A drone's clockwise blade is moulded in glass-filled nylon and is too thick to fill at once without voids, so an inner piece has to be made first and held in the middle of the blade's mould. Distances run from the blade's pivot, whose eye is 42 mm across and 14 thick with a 14.25 mm bore. At 50, 115, 250, 425 and 580 mm the blade is 12.8, 13, 12.1, 9.4 and 6 mm thick, 45, 88, 87, 71 and 52 mm wide, and pitched by 12, 21, 16.5, 12.5 and 10°, with the thickness taken along the pivot's axis and the width square to it; it ends at 666 mm. In flight, blade and inner piece together pull on the pivot with 7 kN, outdoors. 960 are needed a year.

The aim is to split one thick wall into thinner ones. The core takes 36 % of the blade's thickness, about 4.6 mm at most, which leaves some 4 mm to be filled on each side. In the eye it is a disc 34 mm across and 5 mm thick, with 4.5 mm left above and below. It ends at 580 mm, where the blade is down to 6 mm.

Its sections have six flat sides and follow the blade's twist and camber, away from the thin nose and tail. Near the eye the tail isn't thin, though: a core that kept to the outer blade's line there would stop at 50 mm where the blade is still 8.2 mm thick, more than the 6 mm left whole at the tip, and the blade might hold voids. So from the eye out to 115 mm the core reaches 4 to 7 mm further back, and leaves less than 6 mm whole behind it. Thirty-one round pips, 3.4 mm thick at the middle and tapered for release, reach both skins of the blade. They hold the core centred while the second shot flows round it, and end flush.

Five in one row couldn't hold it. Halfway between pips at 250 and 425 mm the core is 3.8 mm thick at most, and even cold (9,000 MPa) and held fast at both, 0.1 MPa more melt pressure on one face would bend it by 0.1 × 175⁴ / (32 × 9,000 × 3.8³) = 6 mm, where 3.4 mm is free. Nor would one row stop it from tipping. So a row of 14 pips runs near each long edge, 40 mm apart, with the last pair 6 mm from the core's end, and three more stand in the disc round the bore, where a pin holds it sideways but not in height. At its thin end, where the core averages 1.7 mm, the same pressure bends it by 0.1 × 40⁴ / (32 × 9,000 × 1.7³) = 0.2 mm, and preheated, at about half the stiffness, by 0.4 mm; at least 0.9 mm is free there. The blade's designer is asked to leave room in the blade's model for this core and its pips; the blade's mould stays as it is.

It is injection moulded in the blade's own PA6-GF30, so the second shot bonds to it, provided that it goes into the mould dry and preheated. It has done its own shrinking by then, and the second shot shrinks onto it. The bore is the blade's own, so a pin in the mould can locate it.

The part in build123d (millimetres):

```python
"""Clockwise blade core."""

from functools import cache
from math import comb, radians, tan
from build123d import *

BOTH = (-1, 1)
EYE_D = 42
EYE_T = 14
EYE_SLEEVE = 14
BLADE = [  # from the pivot, leading edge, trailing edge, thickness, pitch angle, rise, and where and how full the tail is
    (10, 15, -15, 13, 0, 0, (0.95, 0.35)), (28, 17, -17, 12.6, 3, -0.2, (0.9, 0.35)), (50, 22, -23, 12.8, 12, 0, (0.7, 0.3)), (80, 32, -37, 13, 19, 0, (0.55, 0.2)),
    (115, 39, -49, 13, 21, 0, (0.55, 0.1)), (170, 41, -50, 12.7, 19, 1, (0.55, 0)), (250, 40, -47, 12.1, 16.5, 3.5, (0.55, 0)), (340, 38, -42, 10.9, 14.5, 7, (0.55, 0)),
    (425, 34, -37, 9.4, 12.5, 10, (0.55, 0)), (510, 29, -31, 7.5, 11, 14, (0.55, 0)), (580, 25, -27, 6, 10, 17.5, (0.55, 0)), (627, 20, -24, 4.5, 9.5, 20, (0.55, 0)),
    (655, 13, -21, 2.8, 9, 21.5, (0.55, 0)), (666, 4, -17, 2, 9, 22, (0.55, 0))]
BLADE_CAMBER, BLADE_EDGE, BLADE_NOSE = 0.035, 0.8, (1.125, 0.64)  # the nose's fullness, and what a fuller tail takes from it so that the thickness holds
GATE_PAD, GATE_Z = (4, 4), 0.35  # behind the eye
SHOT_ROWS, SHOT_SHARE, SHOT_SPAN, SHOT_EYE = BLADE[:11], 0.36, (0.17, 0.4, 0.7), (34, 5)  # the core's share of the thickness, and where its corners lie on the skins' curves: from 170 mm outward 4, 22 and 59% of the width behind the nose
SHOT_REACH = 0.35  # times the tail's fullness: the core goes so much further back near the eye, and leaves less than 6 mm whole behind it
SHOT_PIPS, PIP_R = range(54, 580, 40), (1.7, 1.3)  # a pair at each place; they hold the core in the middle of the second mould, and end flush, in the same colour
PIP_INSET, EYE_PIPS = (0.08, -0.05), (14, 3)  # from the core's front and back corners, along the skins' curves; radius and number round the bore


def turned(profile):
    """A solid of revolution about z from (radius, z) corners."""
    with BuildPart() as solid:
        with BuildSketch(Plane.XZ):
            Polygon(*profile, align=None)
        revolve(axis=Axis.Z)
    return solid.part


def blade_point(row, u, height):
    """On a section: u of the chord behind the leading edge, and so high over the chord."""
    x, lead, trail, _, pitch, rise, _ = row
    y = lead + (trail - lead) * u
    return x, y, rise + y * tan(radians(pitch)) + height


def blade_camber(row):
    _, lead, trail, _, pitch, _, _ = row
    return BLADE_CAMBER * min(pitch / 7, 1) * (lead - trail)


def face_controls(row, side):
    """The curve from nose to tail: side is 1 for the upper face, -1 for the lower, and 0 for the mean line."""
    thick, (aft, tail) = row[3], row[6]
    nose = BLADE_NOSE[0] - BLADE_NOSE[1] * tail
    return (0, 0), (0, side * nose * thick), (aft, 2.2 * blade_camber(row) + side * tail * thick), (1, side * BLADE_EDGE / 2)


def on_face(row, side, along):
    weights = [comb(3, k) * along ** k * (1 - along) ** (3 - k) for k in range(4)]
    return [sum(weight * v for weight, v in zip(weights, values)) for values in zip(*face_controls(row, side))]


def blade_section(row):
    faces = [[blade_point(row, *p) for p in face_controls(row, s)] for s in BOTH]
    return Face(Wire([*[Edge.make_bezier(*points) for points in faces], Edge.make_line(faces[0][-1], faces[1][-1])]))


def shot_corners(row):
    """The fuller the blade's tail, the further back the core's last corner."""
    return *SHOT_SPAN[:2], SHOT_SPAN[2] + SHOT_REACH * row[6][1]


def first_shot_section(row):
    return Face(Wire.make_polygon([blade_point(row, *on_face(row, s * SHOT_SHARE, along)) for s in BOTH for along in shot_corners(row)[::s]]))


def pip_pair(x):
    """Near the core's front and back edges, on straight lines between the sections before and after x."""
    rows = next(pair for pair in zip(SHOT_ROWS, SHOT_ROWS[1:]) if x < pair[1][0])
    share = (x - rows[0][0]) / (rows[1][0] - rows[0][0])
    lines = [[blade_point(row, *on_face(row, 0, shot_corners(row)[k] + inset)) for row in rows] for k, inset in zip((0, -1), PIP_INSET)]
    return [tuple(a + (b - a) * share for a, b in zip(*line)) for line in lines]


@cache
def whole_blade():
    """From its pivot along x. It leads toward +y, so that it turns anticlockwise from above."""
    r, h = EYE_D / 2, EYE_T / 2
    with BuildPart() as solid:
        loft([blade_section(row) for row in BLADE])
        add(turned([(0, -h), (r - 0.2, -h), (r, 0), (r - 0.2, h), (0, h)]))
        with Locations((-r, 0, GATE_Z)):
            Box(2, *GATE_PAD, align=(Align.MIN, Align.CENTER, Align.CENTER))
        Cylinder(EYE_SLEEVE / 2 + 0.125, EYE_T, mode=Mode.SUBTRACT)
    return solid.part


@cache
def pip():
    """Long enough to stand out past both skins until it is trimmed."""
    h = EYE_T / 2 + 1
    return turned([(0, -h), (PIP_R[1], -h), (PIP_R[0], 0), (PIP_R[1], h), (0, h)])


def flush_pip(place):
    """Trimmed by a small piece of the blade, for on a whole skin so small a cut can be missed."""
    with BuildPart() as trimmed:
        add(whole_blade())
        with Locations(place):
            Box(4 * PIP_R[0], 4 * PIP_R[0], 2 * EYE_T, mode=Mode.INTERSECT)
            add(pip(), mode=Mode.INTERSECT)
    return trimmed.part


@cache
def first_shot():
    """Without the pips outside the eye, which are joined on when they are trimmed."""
    with BuildPart() as room:
        loft([first_shot_section(row) for row in SHOT_ROWS], ruled=True)
        Cylinder(SHOT_EYE[0] / 2, SHOT_EYE[1])
        with PolarLocations(*EYE_PIPS):
            add(pip())
    return room.part


hand = -1
mode = Mode.INTERSECT

with BuildPart() as shot:
    add(whole_blade())
    add(first_shot(), mode=mode)
    add([flush_pip(place) for x in SHOT_PIPS for place in pip_pair(x)])
    if hand < 0:
        mirror(about=Plane.XZ, mode=Mode.REPLACE)

result = shot.part
```
